Cables rise through the middle of a robot's turning base joint, and gears run in oil round the same axis. A part is needed that keeps the two apart. The datum is the top face of the turning column, and depths run down from it.

- It hangs in the column's 90 mm bore, 17 mm deep. Round this are four M5 threads on a 106 mm circle.
- A cable entry flange, 120 mm across, sits on top and shares those four screws.
- Gears with bores of 96 and 100 mm spin round it at up to 750 rpm.
- A fixed shaft seal, 90 x 110 x 12, closes the oil room between 230 and 242 mm down.
- The part turns 370° in that seal, at up to 128°/s.
- The cable bundle is 26 mm across and twists inside.
- 1,000 a year.

The seal and the column's bore both ask for 90 mm outside, and the gears leave only 3 mm round that. One straight outside diameter of 89.91 mm therefore serves as locating fit, gap and seal track. It is ground over its length.

The bore is 80 mm. That leaves a wall of about 5 mm, and the 26 mm bundle has room to twist without rubbing hard.

The tube reaches 252 mm down, 10 mm past the seal. The outer edge there leads the tube into the seal lip, with a chamfer 2.3 mm deep at 20°. A plain 2 mm chamfer could cut or fold the lip: it stands at 45°, where a shaft seal asks for 15 to 30°, and it narrows the end to 85.9 mm, where about 85.4 mm is asked. Mine narrows it to 85.3 mm. It is 6.3 mm long, and its edge to the seal track is rounded with a 2 mm radius, so the straight track still runs over 3 mm past the seal. The inner edge has a 2 mm chamfer, which spares the cables.

A flange, 120 mm across and 8 mm thick, carries the tube on the column. Its four 5.5 mm holes let the cable entry's screws clamp both parts.

I turn it from thick C45 tube. This steel can be induction hardened where the lip runs, so that dust in the oil doesn't wear a groove there.

The part in build123d (millimetres):

```python
"""Guide tube."""

import math
from functools import cache
from typing import NamedTuple
from build123d import *

LEAD = 0.5
PITCH = {3: 0.5, 4: 0.7, 5: 0.8, 6: 1, 8: 1.25, 10: 1.5, 12: 1.75, 16: 2, 20: 2.5}
TAP_DRILL = {3: 2.5, 4: 3.3, 5: 4.2, 6: 5, 8: 6.8, 10: 8.5, 12: 10.2, 16: 14, 20: 17.5}
CLEAR = {3: 3.4, 4: 4.5, 5: 5.5, 6: 6.6, 8: 9, 10: 11, 12: 13.5, 16: 17.5, 20: 22}
DRILL_POINT = 140


def spigot_for(bore_d):
    """A spigot that slides into a milled bore."""
    return bore_d - round(0.06 + 0.0003 * bore_d, 2)


def top(z, x=0, y=0):
    return Plane((x, y, z), (1, 0, 0), (0, 0, 1))


def polar(r, angle):
    return r * math.cos(math.radians(angle)), r * math.sin(math.radians(angle))


def ring(circle, count):
    """A bolt circle that straddles its plane's X axis."""
    return tuple(polar(circle / 2, (k + 0.5) * 360 / count) for k in range(count))


def shifted(plane, x, y=0, z=0):
    return Plane(plane.from_local_coords((x, y, z)), plane.x_dir, plane.z_dir)


class Holes(NamedTuple):
    plane: Plane
    spots: tuple
    d: float
    depth: float
    through: bool = True
    point: float = DRILL_POINT


class Taps(NamedTuple):
    """Metric threads, coarse unless a fine pitch is given; blind ones are drilled three pitches deeper."""
    plane: Plane
    spots: tuple
    d: float
    depth: float
    through: bool = False
    fine: float = 0
    point: float = DRILL_POINT

    @property
    def pitch(self):
        return self.fine or PITCH[self.d]

    @property
    def core(self):
        return self.d - self.fine if self.fine else TAP_DRILL[self.d]


def trace(points):
    """Lines and arcs round an outline. A third number rounds that corner, or chamfers it if negative."""
    path = []
    for before, (x, y, *size), after in zip([points[-1], *points], points, [*points[1:], points[0]]):
        at = Vector(x, y)
        a, b = (Vector(*before[:2]) - at).normalized(), (Vector(*after[:2]) - at).normalized()
        half = math.radians(a.get_angle(b)) / 2
        if not size or not size[0]:
            path.append((at, None))
        elif size[0] < 0:
            path += [(at - a * size[0], None), (at - b * size[0], None)]
        else:
            leg, sag = size[0] / math.tan(half), size[0] / math.sin(half) - size[0]
            path += [(at + a * leg, None), (at + b * leg, at + (a + b).normalized() * sag)]
    return [(p, q, via) for (p, _), (q, via) in zip([path[-1], *path], path) if (q - p).length > 1e-6]


def anticlockwise(points):
    return list(points if sum(a[0] * b[1] - a[1] * b[0] for a, b in zip(points, [*points[1:], points[0]])) > 0 else points[::-1])


def outline(points):
    return Face(Wire([Edge.make_three_point_arc(p, via, q) if via else Edge.make_line(p, q) for p, q, via in trace(anticlockwise(points))]))


def spun(section, plane=Plane.XY):
    """A half section of (radius, height), revolved about the plane's axis."""
    return Solid.revolve(Plane.XZ * outline(section), 360, Axis.Z).moved(plane.location)


def turn(section, plane=Plane.XY, mode=Mode.ADD):
    add(spun(section, plane), mode=mode)


def drilled_depth(holes):
    return holes.depth + (3 * holes.pitch if isinstance(holes, Taps) and not holes.through else 0)


def drill(*patterns):
    tools = []
    for p in patterns:
        r, deep = (p.core if isinstance(p, Taps) else p.d) / 2, drilled_depth(p)
        tip = [(0, -deep)] if p.through else [(0, -deep - r / math.tan(math.radians(p.point / 2))), (r, -deep)]
        step = [(r, -p.depth)] if deep > p.depth else []
        section = list(dict.fromkeys([*tip, *step, (p.d / 2, -p.depth), (p.d / 2, 1), (0, 1)]))
        tools += [spun(section, shifted(p.plane, *spot)) for spot in p.spots]
    add(tools, mode=Mode.SUBTRACT)


GUIDE_D, GUIDE_BORE, GUIDE_LENGTH, GUIDE_FLANGE_D, GUIDE_FLANGE, GUIDE_SPOTS = 90, 80, 260, 120, 8, ring(106, 4)
GUIDE_LEAD_DEEP, GUIDE_LEAD_LONG, GUIDE_LEAD_R = 2.3, 6.3, 2  # the end leads into the seal lip at 20 degrees, and is rounded where the seal's track begins
GUIDE_TUBE = [(GUIDE_BORE / 2, -GUIDE_LENGTH + GUIDE_FLANGE, -2), (spigot_for(GUIDE_D) / 2 - GUIDE_LEAD_DEEP, -GUIDE_LENGTH + GUIDE_FLANGE),
              (spigot_for(GUIDE_D) / 2, -GUIDE_LENGTH + GUIDE_FLANGE + GUIDE_LEAD_LONG, GUIDE_LEAD_R), (spigot_for(GUIDE_D) / 2, 0), (GUIDE_FLANGE_D / 2, 0, -LEAD),
              (GUIDE_FLANGE_D / 2, GUIDE_FLANGE, -LEAD), (GUIDE_BORE / 2, GUIDE_FLANGE, -1)]
GUIDE_HOLES = Holes(top(GUIDE_FLANGE), GUIDE_SPOTS, CLEAR[5], GUIDE_FLANGE + 1)


@cache
def make_guide_tube():
    with BuildPart() as tube:
        turn(GUIDE_TUBE)
        drill(GUIDE_HOLES)
    return tube.part


result = make_guide_tube()
```
